Our open motor needs a cover on its base side that keeps hands, tools and loose cable loops off the copper, yet lets cooling air in. The motor's axis is the datum. Your part lies on a flange of 98 mm, round a hub of 54 mm, and the stator's foot, 70 mm across, presses it down. A 4 mm pin at radius 31.5 mm, angle 0°, passes through. The coils reach out to radius 72 mm and hang 1.5 mm above the face on which the foot rests; a spinning ring of 165 mm starts 2 mm above it.

Three 7.5 mm leads, one behind another, rise to the winding between radius 52 and 75 mm, at 90° on half of the motors and at 270° on the others. As routed they stand up to 5 mm to one side of that line, but they bend easily. On radius 43 mm, leave passages for M6 screws and a hex key at 60°, 80°, 100°, 120°, 240°, 260°, 280° and 300°. Any thickness you add makes the motor taller. We need 320 a year.

Since the stator clamps the part anyway, it needs no screws: a flat disc is trapped under the stator's foot, and the pin through a 4.3 mm hole keeps it from turning. I make it from 2 mm 6061-T6, laser-cut, so it costs the motor only 2 mm of height. Tumbling takes off the burrs near the leads, and anodising protects it outdoors.

The disc is 160 mm across, wider than the coils but inside the spinning ring's outline. Eight windows between radius 50 and 76 mm let the air through, with spokes only 5 mm wide. Left open, they would let a finger in, and the copper hangs only 3.5 mm behind the disc's outer face. So six ribs 1.5 mm wide split each window into seven slots of 2.4 mm, which stop fingertips, cable loops and any tool 2.5 mm thick or more. That leaves 17 of the 26 mm open to the air; a run at rated torque must show that the winding still stays cool enough. Only in the window at 90° do the leads keep a passage, 12 mm wide between two radial bars of 3 mm; they are bent to its middle, and silicone fills the gaps round them. For leads at 270° the disc is turned over.

The spokes start at 22.5°, so there is a window centred at 90° and another at 270°. The row of leads fits between its inner and outer edges with 1 to 2 mm to spare. Eight 8 mm holes clear screws and key, with 3 mm of metal left to the windows.

The part in CadQuery (millimetres):

```python
"""Motor guard."""

import math
import cadquery as cq

HUB_D = 53.95
MOTOR_SCREW_R, MOTOR_SCREW_ANGLES = 43, (60, 100, 240, 280)  # this motor's own screws
DRIVER_HOLE = 8  # clears those screws, and lets the hex key through to the screws of a second motor, mounted back to back with this one
KEY_PIN_D = 4
KEY_PIN_R = 31.5
GUARD_D, GUARD_THICK, GUARD_WINDOW, GUARD_SPOKES, GUARD_SPOKE = 160, 2, (50, 76), 8, 5
GUARD_RIBS, GUARD_RIB = 6, 1.5  # in each window; the slots between them stop a fingertip
LEAD_PASSAGE, LEAD_BAR = 12, 3  # at 90 degrees; the disc is turned over for leads at 270
BELL_CORNER = 3


def sin(degrees):
    return math.sin(math.radians(degrees))


def cos(degrees):
    return math.cos(math.radians(degrees))


def polar(r, degrees):
    return r * cos(degrees), r * sin(degrees)


MOTOR_SCREWS = [polar(MOTOR_SCREW_R, angle) for angle in MOTOR_SCREW_ANGLES]
DRIVER_HOLES = [(x, -y) for x, y in MOTOR_SCREWS]


def spoked_windows(radii, spokes, width, corner, first):
    """The windows between straight spokes, of which one lies at the angle first."""
    inner, outer = radii
    a_inner, a_outer = (180 / spokes - math.degrees(math.asin(width / 2 / r)) for r in radii)
    window = (
        cq.Workplane("XY")
        .moveTo(*polar(inner, -a_inner))
        .lineTo(*polar(outer, -a_outer))
        .threePointArc((outer, 0), polar(outer, a_outer))
        .lineTo(*polar(inner, a_inner))
        .threePointArc((inner, 0), polar(inner, -a_inner))
        .close()
        .extrude(GUARD_THICK)
        .edges("|Z")
        .fillet(corner)
    )
    windows = cq.Workplane("XY")
    for k in range(spokes):
        angle = first + (k + 0.5) * 360 / spokes
        windows = windows.add(window.rotate((0, 0, 0), (0, 0, 1), angle))
    return windows.combine()


def guard_slots():
    """What the ribs leave open of the windows, and the leads' passage between its two bars."""
    inner, outer = GUARD_WINDOW
    pitch = (outer - inner + GUARD_RIB) / (GUARD_RIBS + 1)
    middle = cq.Workplane("XY").center(0, (inner + outer) / 2)
    ribs = middle.rect(LEAD_PASSAGE + 2 * LEAD_BAR, outer - inner + 4).extrude(GUARD_THICK)
    for k in range(GUARD_RIBS, 0, -1):  # from the outermost inward
        r = inner + k * pitch
        ribs = ribs.union(cq.Workplane("XY").circle(r).circle(r - GUARD_RIB).extrude(GUARD_THICK))
    ribs = ribs.cut(middle.rect(LEAD_PASSAGE, outer - inner + 4).extrude(GUARD_THICK))
    windows = spoked_windows(GUARD_WINDOW, GUARD_SPOKES, GUARD_SPOKE, BELL_CORNER, 180 / GUARD_SPOKES)
    return windows.cut(ribs)


guard = (
    cq.Workplane("XY")
    .circle(GUARD_D / 2)
    .circle(HUB_D / 2 + 0.3)
    .extrude(GUARD_THICK)
    .cut(guard_slots())
    .pushPoints(MOTOR_SCREWS + DRIVER_HOLES)
    .circle(DRIVER_HOLE / 2)
    .cutThruAll()
    .pushPoints([(KEY_PIN_R, 0)])
    .circle(KEY_PIN_D / 2 + 0.15)
    .cutThruAll()
)

result = guard
```
